Each rear caster of our floor-scrubbing robot rides on an upright 16 mm post, pressed down by a spring. Please design the sleeve that guides the post.

Heights are from the caster head's top face at rest. The floor is 106 mm below it. The caster moves 22 mm up and 5 mm down. A 5 mm S235 bracket, underside at 84, holds the sleeve and is the spring's upper seat. The spring surrounds the sleeve and has 36 mm inside diameter. The post runs in two flanged polymer bushes, 16 mm bore, 18 mm outside, 16 mm long plus a 1 mm flange; the flanges are the travel stops. A clip on the post, its underside at 95 at rest, lands on the upper flange.

At full spring load, 500 N, expect 150 N sideways at the floor, 24 mm off the post's axis. It gets splashed. We need 200 a year.

The sleeve must hold two bushes in line, far enough apart to resist the side push, and fit inside the spring.

It is S235, so that it welds to the bracket. I turn it from tube: 25 mm outside leaves 5.5 mm all round to the spring, and an 18 mm bore leaves a 3.5 mm wall. The bore is reamed right through after welding, because weld heat would pull a finished seat out of line. One plain bore lets one reamer do both seats.

The length is 66 mm, from 23 to 89. The lower flange then sits at 22, which gives the upward travel, and the upper one ends at 90, 5 mm below the clip, which gives the downward travel. The bushes' centres are 50 mm apart. With the caster fully up, the floor is 115 mm below the lower bush's centre, so the lower bush takes 150 × 165 / 50 = 495 N, and the trail adds 500 × 24 / 50 = 240 N: at most 2.9 MPa on its 16 × 16 mm.

The model, in OpenSCAD:

```openscad
// Caster sleeve, upright. Its lower end is at z = 0, which is 23 mm above the caster head's top face at rest.

$fn = 96;

SLEEVE_LONG = 66;
TUBE_D = 25;  // this sleeve is 25 outside and 18 inside
BUSH_D = 18;

// A tube that is reamed right through for its bushes after welding.
module tube_profile(long) {
    polygon([
        [BUSH_D / 2, 0.5],
        [BUSH_D / 2 + 0.5, 0],
        [TUBE_D / 2, 0],
        [TUBE_D / 2, long],
        [BUSH_D / 2 + 0.5, long],
        [BUSH_D / 2, long - 0.5]
    ]);
}

rotate_extrude()
    tube_profile(SLEEVE_LONG);
```
